Background: a beam bridges two uprights on a robot and carries a survey scanner with its mount, 6.2 kg together. Distances run back from the front upright's rear face, in mm.
- Front upright: the beam butts against it. Two M8 screws come through it, 40 apart across the robot and 20 below the beam's top, and reach 18 into the beam.
- Rear upright: its top is 80 across by 40 along, centred 290 back, with two M8 end threads 40 apart. The beam rests on it.
- The beam's top is 40 above the rear upright's top.
- Scanner: its axis is 225 back. A 3/8-16 hand screw (9.5 thick) passes up through the beam there.
- The scanner's mounting plate lies flat on the beam from 27 to 287 back, held by screws 40 apart across.
- A cable clip is fitted on one side.
- Shocks of 3 g: 182 N at the scanner's axis.
- 12 a year.

Bending is mild: 182 N x 65 x 225 / 290 gives 9 N m under the scanner. Taking only the 2 mm skins of a 40 mm high profile, less the hand screw's hole, that is about 2 MPa. The fixings choose the section: 40 x 80 slotted profile, laid flat, has cores and top slots 40 mm apart, where the screws need them.

It is sawn to 310 mm, which covers the rear upright fully. The front end has M8 threads 24 mm deep in both cores. At 290 mm, two 9 mm holes go down into the rear upright. Their counterbores are 15 mm wide and 13 mm deep, so the 8 mm screw heads sink 5 mm below the top, because the mounting plate overlaps them.

A 10 mm hole through the middle hollow at 225 mm passes the hand screw and misses both cores. Slots take the plate's nuts and the clip.

CAD program (CadQuery, mm):

```python
"""Beam. z runs back from the front upright's rear face, and +y is up; the origin is the middle of the front end. POST_Y and SCANNER_Y count from the robot's middle."""

import cadquery as cq

QUARTER = 6.35
CLEAR = {3: 3.4, 4: 4.5, 5: 5.5, 6: 6.6, 8: 9, QUARTER: 7}
POST_Y = 155
PROFILE_W, PROFILE_H, SLOT_PITCH, CORE_D, PROFILE_R = 80, 40, 40, 6.8, 3
SLOT_W, SLOT_LIP, SLOT_DEPTH, PROFILE_WALL = 8.2, 4.5, 12.25, 2
CORES = (-SLOT_PITCH / 2, SLOT_PITCH / 2)
END_TAP, COUNTERBORE_D, COUNTERBORE = 24, 15, 13
BEAM_L = 2 * POST_Y
SCANNER_Y = -90
HAND_SCREW_HOLE = 10


def profile_section():
    """40 x 80 with six slots, two cores and five hollows."""
    half, mouth = PROFILE_H / 2, SLOT_W / 2
    flank = [(mouth, 0), (mouth, -SLOT_LIP), (7, -SLOT_LIP), (7, -PROFILE_WALL), (10.5, -PROFILE_WALL), (10.5, -7.5), (5.75, -SLOT_DEPTH)]
    slot = [*flank, *[(-x, y) for x, y in flank[::-1]], flank[0]]
    slots = [
        *(cq.Location((x, s * half, 0), (0, 0, 90 - 90 * s)) for x in CORES for s in (1, -1)),
        *(cq.Location((s * PROFILE_W / 2, 0, 0), (0, 0, -90 * s)) for s in (1, -1)),
    ]
    hollow = [(SLOT_DEPTH, 5.75), (7.5, 10.5), (7.5, half - PROFILE_WALL)]
    middle_hollow = [*hollow, *[(-x, y) for x, y in hollow[::-1]], *[(-x, -y) for x, y in hollow], *[(x, -y) for x, y in hollow[::-1]], hollow[0]]
    corner_hollow = cq.Sketch().rect(5.5, 5.5).vertices().fillet(1).reset()
    return (
        cq.Sketch()
        .rect(PROFILE_W, PROFILE_H)
        .vertices()
        .fillet(PROFILE_R)
        .reset()
        .push(slots)
        .polygon(slot, mode="s")
        .reset()
        .polygon(middle_hollow, mode="s")
        .reset()
        .rarray(PROFILE_W - 9.5, PROFILE_H - 9.5, 2, 2)
        .each(lambda loc: corner_hollow.moved(loc), mode="s")
        .reset()
        .push([(x, 0) for x in CORES])
        .circle(CORE_D / 2, mode="s")
        .reset()
    )


def profile(length, tapped, cross=None, middle=None):
    """A length of profile along z. tapped: the ends whose cores take M8; cross: the height of two counterbored holes from +y; middle: that of a hole through the middle hollow."""
    bar = cq.Workplane("XY").placeSketch(profile_section()).extrude(length)
    for z in tapped:
        bar = bar.cut(
            cq.Workplane("XY", origin=(0, 0, z))
            .pushPoints([(x, 0) for x in CORES])
            .circle(8 / 2)
            .extrude(END_TAP, both=True)
        )
    if cross:
        bar = (
            bar.copyWorkplane(cq.Workplane("ZX", origin=(0, PROFILE_H / 2, cross)))
            .pushPoints([(0, x) for x in CORES])
            .cboreHole(CLEAR[8], COUNTERBORE_D, COUNTERBORE)
        )
    if middle:
        bar = (
            bar.copyWorkplane(cq.Workplane("ZX", origin=(0, PROFILE_H / 2, middle)))
            .pushPoints([(0, 0)])
            .hole(HAND_SCREW_HOLE)
        )
    return bar


BEAM_HOLES = (BEAM_L - PROFILE_H / 2, POST_Y - PROFILE_H / 2 - SCANNER_Y)  # over the rear upright, and under the scanner

result = profile(BEAM_L, (0,), *BEAM_HOLES)
```
